A hydraulic cylinder closes a grapple jaw by pushing on a fork of two plates. You design the outer one.

Datum: the jaw's pivot; x outward, y up. The cylinder's pin, 34.75 mm in diameter, sits 80 mm from the pivot at 121 degrees from x. Its lock plate lies on your outer face, held by an M8 screw 29 mm from the pin's axis at 150 degrees. The pivot pin, 39.75 mm, passes through you but runs in bearings elsewhere. You are carried by a cross tube of 88.9 mm at (84, -14), and slide onto it from its end.

The jaw's skin lies below you, its top falling from (104, 11) to (208, -3). A guard plate rests on you; its underside runs from (211, 9) up to (10, 99). The body's roof is 149 mm above the pivot.

At the holding valve's 260 bar the cylinder pushes with 100 kN, half of it on you. 300 a year.

The plate has to take 50 kN from the pin into the tube, and it can brace skin and guard on the way. I fill the wedge between those two, so that they weld along its edges and stiffen it.

It is S355, 15.9 thick, cut by laser. The pin's eye has a radius of 38 round a bore of 35. Bearing pressure is 50,000 / (35 x 14.3) = 100 MPa, and the section beside the hole sees 50,000 / (41 x 15.9) = 77 MPa. The eye swings at 118 from the pivot, clear of the roof. Its radius also leaves 5 outside the tapped hole for the lock screw.

The foot saddles the tube over nearly two thirds of its girth, with 0.4 of play to slide on, and gives a long weld.

The pivot hole is 41, so the pin normally runs free, but is propped here if it bends. Both bores are finished in the loose plate; mandrels hold them in line during welding.

The model, in CadQuery:

```python
"""Cylinder crank."""

from math import acos, atan2, cos, degrees, hypot, radians, sin, tan
import cadquery as cq

T6 = 6.35
T16 = 15.88
LEAD_IN = 0.8  # chamfer at the mouth of a bore
FIT_UP = 0.4  # play of a welded tube or boss in its cut hole
TUBE = (84, -14)
TUBE_D = 88.9
SKIN_BACK, SKIN_KNEE_Y, SKIN_R, SKIN_SWEEP = 358, -132, 125, 82.5
GUARD_END = 214
GUARD_B_Y = 15
GUARD_SLOPE = 24
TONGUE_LENGTH = 220
CRANK, CRANK_LEAN, EYE_R = 80, 31, 38
CRANK_HOLE = 41  # clears the pivot pin, and props it when it bends
CRANK_TIP = (74, -72)
DRIVE_D = 35
KEEPER_SCREW = 29
KEEPER_HIGH = 150


def polar(r, angle, about=(0, 0)):
    return about[0] + r * cos(radians(angle)), about[1] + r * sin(radians(angle))


HIGH_EYE = polar(CRANK, 90 + CRANK_LEAN)


def belt(wheels):
    """The outline drawn taut, anticlockwise, round circles (x, y, r); r = 0 is a corner."""
    normals = []
    for (x0, y0, r0), (x1, y1, r1) in zip(wheels, wheels[1:] + wheels[:1]):
        normals.append(degrees(atan2(y1 - y0, x1 - x0) - acos((r0 - r1) / hypot(x1 - x0, y1 - y0))))
    x, y, r = wheels[0]
    outline = cq.Workplane("XY").moveTo(*polar(r, normals[-1], (x, y)))
    for k, (x, y, r) in enumerate(wheels):
        come, go, after = normals[k - 1], normals[k], wheels[(k + 1) % len(wheels)]
        if r:
            sweep = (go - come) % 360
            outline = outline.threePointArc(polar(r, come + sweep / 2, (x, y)), polar(r, go, (x, y)))
        outline = outline.lineTo(*polar(after[2], go, after[:2]))
    return outline.close()


def plate_bore(d, t):
    """A bore through a plate that lies on z = 0, with a lead-in at each face."""
    return (
        cq.Workplane("XZ")
        .polyline([(0, 0), (0, t)] + sleeve_bore(d, t, LEAD_IN))
        .close()
        .revolve(360, (0, 0, 0), (0, 1, 0))
    )


def sleeve_bore(d, length, lead=1):
    """A bore with a lead-in at each end, from the top down."""
    return [(d / 2 + lead, length), (d / 2, length - lead), (d / 2, lead), (d / 2 + lead, 0)]


SKIN_KNEE = (SKIN_BACK - SKIN_R, SKIN_KNEE_Y)


def on_skin(x):
    """The point of the skin's top face at x."""
    x0, y0 = polar(SKIN_R, SKIN_SWEEP, SKIN_KNEE)
    return x, y0 + (x0 - x) * tan(radians(90 - SKIN_SWEEP))


def under_guard(guard_y, along):
    return polar(along, 180 - GUARD_SLOPE, polar(T6, -90 - GUARD_SLOPE, (GUARD_END, guard_y)))


foot = under_guard(GUARD_B_Y, 4)
wheels = [
    (*on_skin(TUBE[0] + 20), 0),
    (*on_skin(foot[0]), 0),
    (*foot, 0),
    (*under_guard(GUARD_B_Y, TONGUE_LENGTH - 4), 0),
    (*HIGH_EYE, EYE_R),
    (0, 0, EYE_R),
    (*CRANK_TIP, 0),
    (*TUBE, 0),
]

result = (
    belt(wheels)
    .extrude(T16)
    .moveTo(*TUBE)
    .circle((TUBE_D + FIT_UP) / 2)
    .cutBlind(T16)
    .moveTo(*polar(KEEPER_SCREW, KEEPER_HIGH, HIGH_EYE))
    .circle(8 / 2)
    .cutBlind(T16)
    .cut(plate_bore(CRANK_HOLE, T16))
    .cut(plate_bore(DRIVE_D, T16).translate((*HIGH_EYE, 0)))
)
```
